A floating pool robot has a rounded slot of 88 x 15 mm in its deck, through which the owner changes a fuse; this part closes it, and 3,000 are needed a year. It lies in a pocket centred on the slot, 3 mm deep, 119.2 mm long at the mouth and 118.1 at the floor, between two soft sealant beads 36 mm apart, and its top should lie flush with the deck. A closed-cell sponge ring round the slot, 3 mm wide and 1.5 mm thick, must be squeezed to 1 mm, where it pushes back with about 35 kPa; the deck can be given bosses anywhere outside that ring, and the place sees full sun, chlorinated splash and brief immersion.

The seal decides this part: its squeeze must not depend on how hard someone turns a screwdriver. The plate is 2 mm thick in a 3 mm pocket, and round each screw hole a collar 4.4 mm across stands 1 mm down. When the collars meet the pocket's floor, the sponge is at exactly 1 mm.

The ring pushes with about 610 mm² × 0.035 N/mm² = 21 N, under 3 N for each of eight screws. They stand no more than about 29 mm apart, so the thin plate stays flat between them. The side screws lie 13 mm off the centreline, which leaves 0.3 mm between collar and sponge.

At 35.4 x 118 mm the plate clears each bead by 0.3 mm. It is moulded in ASA, which stands sunlight. Holes of 2.4 mm take 2.2 mm screws, and the top edge has a 0.3 mm chamfer.

The model, in build123d:

```python
"""Hatch."""

from build123d import *

RECESS_DEPTH = 3
HATCH_W = 35.4
HATCH_L = 118
HATCH_T = 2
HATCH_SCREWS = [(0, -52), (0, 52), *((side * 13, y) for side in (1, -1) for y in (-26, 0, 26))]
HATCH_COLLAR_D = 4.4


def bore(d, depth, align=None):
    return Cylinder(d / 2, depth, align=align or DOWN, mode=Mode.SUBTRACT)


UP, DOWN, BOTH_WAYS = ((Align.CENTER, Align.CENTER, z) for z in (Align.MIN, Align.MAX, Align.CENTER))

with BuildPart() as hatch:
    with BuildSketch():
        RectangleRounded(HATCH_W, HATCH_L, 1)
    extrude(amount=HATCH_T)
    chamfer(hatch.faces().sort_by(Axis.Z)[-1].edges(), 0.3)
    with Locations(*HATCH_SCREWS):
        Cylinder(HATCH_COLLAR_D / 2, RECESS_DEPTH - HATCH_T, align=DOWN)
        bore(2.4, 3 * HATCH_T, BOTH_WAYS)

result = hatch.part
```
